The bend joint at the root of a robot thumb has moving links that must be covered, without loading the small motor that bends it.

Datum: the bend pin's middle; z along the thumb, y toward its pad side, in mm.

- Thumb shell: a rounded metal tube, 19 wide and 20.2 deep, corner radii 5 at the back and 6.5 in front. It starts at z = 30, its middle at y = 8.5. The sleeve moves with it and may cover no more than 8 of its length.
- Inside: a second rubber cover of 24.9 radius about the pin, 19.2 wide over its folds. It stays behind while the thumb bends through 35°. As drawn, the thumb leans back 30° from the inner cover's upright; from there it bends 6° further back and 29° toward the palm.
- The inner cover must remain free on the pad side, toward the palm.
- A mechanic must get at the joint without destroying the sleeve.
- Dry indoor use, visible, touched by objects.
- 3,000 a year.

Rubber stretched across the joint would work against the motor at every bend. So this sleeve is fixed at one end only and slides over the inner cover: its inside is 20 mm wide at the broadest place, against 19.2 mm.

It is compression moulded in chloroprene round a core and stripped off it. The wall is 1 mm, which keeps its shape over the joint and still rolls back by hand for service.

The outer end is a cuff that overlaps the metal shell by about 5 mm. Its opening is 0.3 mm smaller than the shell all round, so it sits tight while its bond cures. The wall there is about 1.4 mm.

From the cuff the sections turn gradually until they stand level round the heel, so the sleeve follows the thumb's back down over the joint. A slanting hem cuts it open on the pad side and leaves the inner cover free toward the palm.

CAD program (build123d, mm):

```python
"""Thumb sleeve."""

import math
from bisect import bisect
from functools import cache
from itertools import accumulate
from build123d import *

SWING_AT = (-15, 14.5, 41)
SWING_TILT = 8
ARM_OFFSET = 8.5
BEND_R = 25.5
THUMB_OUT = 30
THUMB_Y = 8.5
THUMB_W = 20.2
THUMB_T = 19
THUMB_CORNERS = (5, 6.5)
THUMB_SHELL = (30, 56)
SLEEVE = [(-1.5, -5.7, 19, -5.7, 9), (-5, -4.9, 23, -4, 10.8), (-6.8, -3, 24.5, 0, 11), (-8.3, 0.5, 22.3, 10, 11), (-12, 9, 13.2, 25.4, 11), (-17.2, 22.5, 3.2, 35, 10.7), (-19.8, 29, -0.4, 40.2, 10.6)]
SLEEVE_HEM = ((2, -7), (18.3, 22))
BOOT_WALL = 1
CUFF_STRETCH = 0.3  # the sleeve's cuff is stretched over the thumb shell and bonded; its skirt rolls back for service
CUT = Mode.SUBTRACT
FROM_FRONT = Rot(-90, 0, 0)


def polar(r, angle):
    return r * math.cos(math.radians(angle)), r * math.sin(math.radians(angle))


def spanning(a, b, x):
    """The place at point a (y, z), with its x axis toward point b and its z axis across the thumb; it sets the hem's cut."""
    return Plane((x, *a), x_dir=(0, b[0] - a[0], b[1] - a[1]), z_dir=(1, 0, 0)).location


SWING = Pos(*SWING_AT) * Rot(-SWING_TILT, 0, 0)
ARM = SWING * Pos(-BEND_R, ARM_OFFSET, 0) * Rot(0, 0, -90)
THUMB = ARM * Rot(THUMB_OUT, 0, 0)


def evenly(rows, count):
    """Rows at even steps, on curves that pass through the given ones and never overshoot them."""
    steps = [math.dist(a[:5], b[:5]) for a, b in zip(rows, rows[1:])]
    rates = [[(v - u) / h for u, v in zip(a, b)] for a, b, h in zip(rows, rows[1:], steps)]
    slopes = [rates[0], *([2 * p * q / (p + q) if p * q > 0 else 0 for p, q in zip(a, b)] for a, b in zip(rates, rates[1:])), rates[-1]]
    marks, out = [0, *accumulate(steps)], []
    for i in range(count):
        s = i * marks[-1] / (count - 1)
        k = min(bisect(marks, s), len(steps)) - 1
        t, h = (s - marks[k]) / steps[k], steps[k]
        blend = ((1 + 2 * t) * (1 - t) ** 2, t * t * (3 - 2 * t), h * t * (1 - t) ** 2, h * t * t * (t - 1))
        out.append([sum(w * v for w, v in zip(blend, values)) for values in zip(rows[k], rows[k + 1], slopes[k], slopes[k + 1])])
    return out


def oval(a, b, n=2.5):
    """A full oval with half axes a and b."""
    turns = [polar(1, k * 15) for k in range(24)]
    points = [Vector(a * c, b * s) / (abs(c) ** n + abs(s) ** n) ** (1 / n) for c, s in turns]
    return Wire([Edge.make_spline(points, periodic=True, parameters=list(range(25)))])


def thumb_section(inset):
    with BuildSketch() as outline:
        with Locations((0, THUMB_Y)):
            Rectangle(THUMB_T - 2 * inset, THUMB_W - 2 * inset)
        fillet(outline.vertices().group_by(Axis.Y)[0], THUMB_CORNERS[0] - inset)
        fillet(outline.vertices().group_by(Axis.Y)[-1], THUMB_CORNERS[1] - inset)
    return outline.sketch


@cache
def sleeve(inset):
    """The boot's sleeve; its sections turn from level at the heel to square with the thumb."""
    sections, rows = [], evenly(SLEEVE, 14)
    for k, (y0, z0, y1, z1, half) in enumerate(rows):
        span = Vector(0, y1 - y0, z1 - z0)
        plane = Plane((0, (y0 + y1) / 2, (z0 + z1) / 2), x_dir=(1, 0, 0), z_dir=Vector(1, 0, 0).cross(span))
        sections.append(ARM * (plane.offset(inset * (1 - k / 15)) * oval(half - inset, span.length / 2 - inset, min(5, 4 + (len(rows) - 1 - k) / 4))))
    return Solid.make_loft(sections)


@cache
def sleeve_room():
    with BuildPart() as room:
        add(sleeve(BOOT_WALL))
        split(bisect_by=Plane(THUMB).offset(THUMB_SHELL[0]), keep=Keep.BOTTOM)
        extrude(THUMB * Pos(0, 0, THUMB_SHELL[0] - 0.3) * thumb_section(CUFF_STRETCH), amount=40)
    return room.part


with BuildPart() as boot:
    add(THUMB.inverse() * sleeve(0))
    add(THUMB.inverse() * sleeve_room(), mode=CUT)
    split(bisect_by=Plane(THUMB.inverse() * ARM * spanning(*SLEEVE_HEM, 0) * FROM_FRONT))

result = boot.part
```
